- Seals an air spring between a moving piston and a fixed ring, without sliding. Datum: the spring's axis and the plane of the piston's lower face.
- Piston: 34 across, lower edge rounded 2. Fixed ring above the rim: bore 50, edge rounded 1.5.
- Rim seat: groove 68 outside, 5.5 wide, 2.4 deep below the datum plane. Inside it, a 0.8 gap remains when the ring is tight.
- Centre seat: around a 10 mm spigot, 5.5 wide, 2.4 deep.
- A formed fabric ply, 0.25 thick, takes the pull. It runs from 14 to 65 across, with 1 mm hems turned down at both edges.
- Travel 3 up and down, 2.5 sideways. Air below at up to 4 bar, room air above, 5 to 40 °C.
- 800 a year.

The rubber has to seal and roll while the ply carries the load, so it can be thin and soft: 0.75 mm of 50 Shore A chloroprene, 1 mm with the ply. It is compression moulded directly onto the ply, which lies at the dry face, so unbroken rubber faces the compressed air.

The fold fills the 8 mm between piston and ring and rises 8 mm above the datum. The piston moves only 3 mm either way, so the fold rolls along both walls. Its inner and outer corners follow the rounded metal edges.

Beads 3 mm deep at rim and centre sit in the 2.4 mm seats and are squeezed 20%. The grooves are wider than the beads, so the rubber has room to spread. The ply's hems end inside the beads, which anchors the fabric and stops air creeping along it.

The part in FreeCAD (millimetres):

```python
"""Diaphragm."""

import math

import FreeCAD as App
import Part
from FreeCAD import Vector

BORE = 50
RING_R = 1.5
MEMBRANE = 1
PLY = 0.25
FOLD_H = 8
BEAD_D = 68
BEAD = 3
PLY_HOLE, PLY_D, PLY_HEM = 14, 65, 1  # the ply's edges turn down into the beads, which anchor and seal them
PISTON_D = 34
PISTON_R = 2
SPIGOT_D = 10


def fold_line(t, start, end):
    """Edges of the half section's line at depth t under the diaphragm's dry face."""
    inner, outer = PISTON_D / 2 + t, BORE / 2 - t
    crown = FOLD_H - (BORE - PISTON_D) / 4
    piston_r, ring_r = PISTON_R + t, RING_R + t
    piston_x, ring_x = inner - piston_r, outer + ring_r  # centres of the corner arcs
    c = math.sqrt(0.5)

    p1 = Vector(start, 0, -t)
    p2 = Vector(piston_x, 0, -t)
    p3 = Vector(inner, 0, PISTON_R)
    p4 = Vector(inner, 0, crown)
    p5 = Vector(outer, 0, crown)
    p6 = Vector(outer, 0, RING_R)
    p7 = Vector(ring_x, 0, -t)
    p8 = Vector(end, 0, -t)
    piston_mid = Vector(piston_x + piston_r * c, 0, PISTON_R - piston_r * c)
    ring_mid = Vector(ring_x - ring_r * c, 0, RING_R - ring_r * c)
    return [
        Part.makeLine(p1, p2),
        Part.Arc(p2, piston_mid, p3).toShape(),
        Part.makeLine(p3, p4),
        Part.Arc(p4, Vector((inner + outer) / 2, 0, FOLD_H - t), p5).toShape(),  # rolling fold
        Part.makeLine(p5, p6),
        Part.Arc(p6, ring_mid, p7).toShape(),
        Part.makeLine(p7, p8),
    ]


def bead_line(rim, hem, side):
    """Edges round a sealing bead and the ply's hem in it; side points from the rim to the fold."""
    points = [
        (hem + side * PLY, -PLY),
        (hem + side * PLY, -PLY_HEM),
        (hem, -PLY_HEM),
        (hem, -PLY),
        (hem, 0),
        (rim, 0),
        (rim, -MEMBRANE),
        (rim, -BEAD / 2),
    ]
    outline = Part.makePolygon([Vector(x, 0, z) for x, z in points])
    p1 = Vector(rim, 0, -BEAD / 2)
    p2 = Vector(rim + side * BEAD / 2, 0, -BEAD)
    p3 = Vector(rim + side * BEAD, 0, -BEAD / 2)
    p4 = Vector(rim + side * BEAD, 0, -MEMBRANE)
    return outline.Edges + [Part.Arc(p1, p2, p3).toShape(), Part.makeLine(p3, p4)]


# once round the section: ply side, outer bead, wet face, inner bead
edges = fold_line(PLY, PLY_HOLE / 2 + PLY, PLY_D / 2 - PLY)
edges += bead_line(BEAD_D / 2, PLY_D / 2, -1)
edges += reversed(fold_line(MEMBRANE, SPIGOT_D / 2 + BEAD, BEAD_D / 2 - BEAD))
edges += reversed(bead_line(SPIGOT_D / 2, PLY_HOLE / 2, 1))

section = Part.Face(Part.Wire(edges))
diaphragm = section.revolve(Vector(0, 0, 0), Vector(0, 0, 1), 360)

result = diaphragm
Part.show(result)
```
